A carriage on a robot track runs against two rubber-like buffers on the bed's end plate. If they are crushed, two hard stops, one at each side, must halt it. Design that stop; we need 240 a year.

Take the end plate's face and the carriage's top as datums. The carriage is a 24 mm plate whose edge first touches the buffers 54 from the face. A runaway crushes them by 24.5, and the stop should act right after that. The plate's top edge has a 2 mm chamfer and its corners a radius of 8; its side is 254 from the centre line. The buffer is 50 across, centred at 175. The end plate is 22 thick, reaches 40 above the carriage's top and can be tapped M6. The motor may go on pushing with 5,670 N, shared by both stops.

The stop has to wait for the buffer, then meet the plate's edge squarely. I step a 52 wide block of S235. Its lower face stands 28 from the end plate, so contact comes after 26 of crush. About 44 x 18 mm of it meets the edge, and 2,835 N gives under 4 MPa.

Screws through that face would take bearing area from it. The upper part therefore runs on to 45, passing 4 above the carriage, and takes two counterbored M6 screws 32 apart, reached from the front. Three M5 threads in the top stay empty.

The block is sawn from bright bar and milled; the step and bores are simple cuts. It stands only 2 from the buffer at rest. A crushed buffer swells and will press on its side, which has to be tried.

CAD program (build123d, mm):

```python
"""Stop block. y runs from the end plate's face toward the carriage; x = 0 is the block's middle, 228 from the track's centre line.
z = 0 is the block's top, 30 above the carriage's top. STOP_TOP and STOP_SCREW_Z are heights above the floor."""

import math
from collections import namedtuple
from build123d import *

STOP_W = 52
STOP_L = 45
STOP_H = 50
STOP_TOP = 345
STOP_FACE, STOP_STEP = 28, 24  # the carriage meets this lower face if the buffers are crushed
STOP_PITCH, STOP_SCREW_Z, STOP_COVER_Y = 16, 328, 30
Metric = namedtuple("Metric", "pitch clearance head key flats hex_h nut_h")
METRIC = {
    2.5: Metric(0.45, 2.7, 4.5, 2, 5, 1.7, 2), 4: Metric(0.7, 4.5, 7, 3, 7, 2.8, 3.2), 5: Metric(0.8, 5.5, 8.5, 4, 8, 3.5, 4.7),
    6: Metric(1, 6.6, 10, 5, 10, 4, 5.2), 8: Metric(1.25, 9, 13, 6, 13, 5.3, 6.8), 10: Metric(1.5, 11, 16, 8, 16, 6.4, 8.4),
    12: Metric(1.75, 13.5, 18, 10, 18, 7.5, 10.8), 16: Metric(2, 17.5, 24, 14, 24, 10, 14.8), 20: Metric(2.5, 22, 30, 17, 30, 12.5, 18),
}
DOWN = (0, 0, -1)
FRONT = (0, -1, 0)
STANDING = (Align.CENTER, Align.CENTER, Align.MIN)


def pair(offset, middle=0):
    return (middle - offset, middle + offset)


def grid(xs, ys, zs):
    xs, ys, zs = (v if isinstance(v, (list, tuple)) else [v] for v in (xs, ys, zs))
    return [(x, y, z) for x in xs for y in ys for z in zs]


Holes = namedtuple("Holes", "points along d depth through thread thread_depth sink countersink ream", defaults=(True, 0, 0, None, 0, False))


def counterbored(m, points, depth, along=DOWN):
    return Holes(points, along, METRIC[m].clearance, depth, sink=(METRIC[m].head + 1, m + 1))


def tapped(m, points, depth, along=DOWN):
    return Holes(points, along, round(m - METRIC[m].pitch + 0.01, 1), depth, True, m, depth)


def tapped_blind(m, points, depth, along=DOWN):
    return tapped(m, points, depth, along)._replace(depth=math.ceil(depth + 2 * METRIC[m].pitch), through=False)


def cut_holes(sets):
    for s in sets:
        with Locations(*[Plane(p, z_dir=s.along).location for p in s.points]):
            if s.thread:
                Cylinder(s.thread / 2, s.thread_depth, align=STANDING, mode=Mode.SUBTRACT)
            if s.depth > s.thread_depth:
                Cylinder(s.d / 2, s.depth, align=STANDING, mode=Mode.SUBTRACT)
            if s.sink:
                Cylinder(s.sink[0] / 2, s.sink[1], align=STANDING, mode=Mode.SUBTRACT)
            if s.countersink:
                Cone(s.countersink / 2, 1, s.countersink / 2 - 1, align=STANDING, mode=Mode.SUBTRACT)


STOP_BLOCK_HOLES = [
    counterbored(6, grid(pair(STOP_PITCH), STOP_L, STOP_SCREW_Z - STOP_TOP), STOP_L, FRONT),
    tapped_blind(5, grid((-STOP_PITCH, 0, STOP_PITCH), STOP_COVER_Y, 0), 8),  # left empty
]

with BuildPart() as block:
    with BuildSketch(Plane.YZ):
        Polygon((0, -STOP_H), (STOP_FACE, -STOP_H), (STOP_FACE, STOP_STEP - STOP_H), (STOP_L, STOP_STEP - STOP_H), (STOP_L, 0), (0, 0), align=None)
    extrude(amount=STOP_W / 2, both=True)
    cut_holes(STOP_BLOCK_HOLES)

result = block.part
```
